Outlet of a glue valve: the needle shuts on it and the dispensing tip plugs onto it. Datum: the underside of the glue body, on the needle's axis.

- Body above: 8.2 mm recess, 4.15 mm deep, with a 5 x 1.5 O-ring at its bottom that must be squeezed to 1.15 mm.
- Needle: 3 mm, hardened, with a 90 degree point. Its cone measures 2.4 mm across at the datum when shut.
- Retaining plate below, ending 7 mm under the datum: 10.5 mm hole with a 13.4 mm counterbore, 1.8 mm deep. It must clamp this part before it touches the body.
- Tip: Luer-lock hub on a 6% male cone, 4 mm at the end, held by a loose nut threaded M10 x 0.75.
- Closing force up to 275 N; glue at 6 bar. Worn parts are replaced.
- 300 a year, plus spares.

This part wears so that the needle doesn't. It is 303 stainless, softer than the hardened needle, and the 90 degree cone beds to the point. The cone runs from 2.4 mm into a 1.5 mm orifice, a ring of 2.8 mm² that sees about 100 MPa at 275 N.

An 8.14 mm spigot, 3 mm high, centres the seat in the body and leaves the O-ring its 1.15 mm. A 4.5 mm bore inside it gives the glue 8.8 mm² round the needle, five times the orifice.

The flange is 13 mm and 2 mm thick in a 1.8 mm counterbore, so the plate stands off by 0.2 mm and all its force goes into the flange.

Below the plate the 10 mm body carries the M10 x 0.75 thread, then the Luer cone, 8 mm long.

It is turned from two sides. Spigot, orifice and needle cone share one chucking, because they must be concentric.

CAD program (build123d, mm):

```python
"""Seat."""

from build123d import *

Z = Vector(0, 0, 1)
ORIGIN = Vector(0, 0, 0)
ADD = Mode.ADD
CUT = Mode.SUBTRACT


def aim(point, way, x=None):
    return Location(Plane(origin=point, z_dir=way, x_dir=x))


SEAT_SPIGOT = (8.2, 3)
SEAT_FLANGE = (13, 2)
SEAT_BODY = 10
ORIFICE = 1.5
SEAT_CONE = 2.4
TIP_THREAD = (-15, -8)
LUER_Z = -23
LUER_D = 4
LUER_TAPER = 0.06


def outline(corners, plane=Plane.XY):
    """A sketch through corners (u, v) or (u, v, radius)."""
    if sum(a[0] * b[1] - b[0] * a[1] for a, b in zip(corners, [*corners[1:], corners[0]])) < 0:
        corners = corners[::-1]
    with BuildSketch(plane) as sketch:
        Polygon(*[c[:2] for c in corners], align=None)
        for u, v, radius in (c for c in corners if len(c) == 3 and c[2]):
            fillet(sketch.vertices().sort_by_distance((u, v, 0))[0], radius)
    return sketch.sketch


def turned(profile, mode=ADD):
    """Revolves (radius, z) corners about z."""
    revolve(outline(profile, Plane.XZ), Axis.Z, mode=mode)


def rounds(d, points, way, length, mode=ADD):
    with Locations(*[aim(p, way) for p in points]):
        Cylinder(d / 2, length, align=(Align.CENTER, Align.CENTER, Align.MIN), mode=mode)


def disc(d, z0, z1, mode=ADD):
    rounds(d, [(0, 0, z0)], Z, z1 - z0, mode)


def countersink(mouth, d, points, way):
    with Locations(*[aim(p, way) for p in points]):
        Cone(mouth / 2, d / 2 - 0.1, (mouth - d) / 2 + 0.1, align=(Align.CENTER, Align.CENTER, Align.MIN), mode=CUT)


def solid_of(profile):
    return [(0, profile[0][1]), *profile, (0, profile[-1][1])]


SEAT = [(LUER_D / 2, LUER_Z), ((LUER_D + LUER_TAPER * (TIP_THREAD[0] - LUER_Z)) / 2, TIP_THREAD[0]), (SEAT_BODY / 2 - 0.5, TIP_THREAD[0]),
        (SEAT_BODY / 2, TIP_THREAD[0] + 0.5), (SEAT_BODY / 2, -SEAT_FLANGE[1]), (SEAT_FLANGE[0] / 2, -SEAT_FLANGE[1]), (SEAT_FLANGE[0] / 2, 0),
        (SEAT_SPIGOT[0] / 2 - 0.03, 0), (SEAT_SPIGOT[0] / 2 - 0.03, SEAT_SPIGOT[1] - 0.3), (SEAT_SPIGOT[0] / 2 - 0.33, SEAT_SPIGOT[1])]

with BuildPart() as part:
    turned(solid_of(SEAT))
    disc(4.5, 0, SEAT_SPIGOT[1], CUT)
    disc(ORIFICE, LUER_Z, 0, CUT)
    countersink(SEAT_CONE, ORIFICE, [ORIGIN], -Z)
    disc(2, LUER_Z, -6, CUT)

result = part.part
```
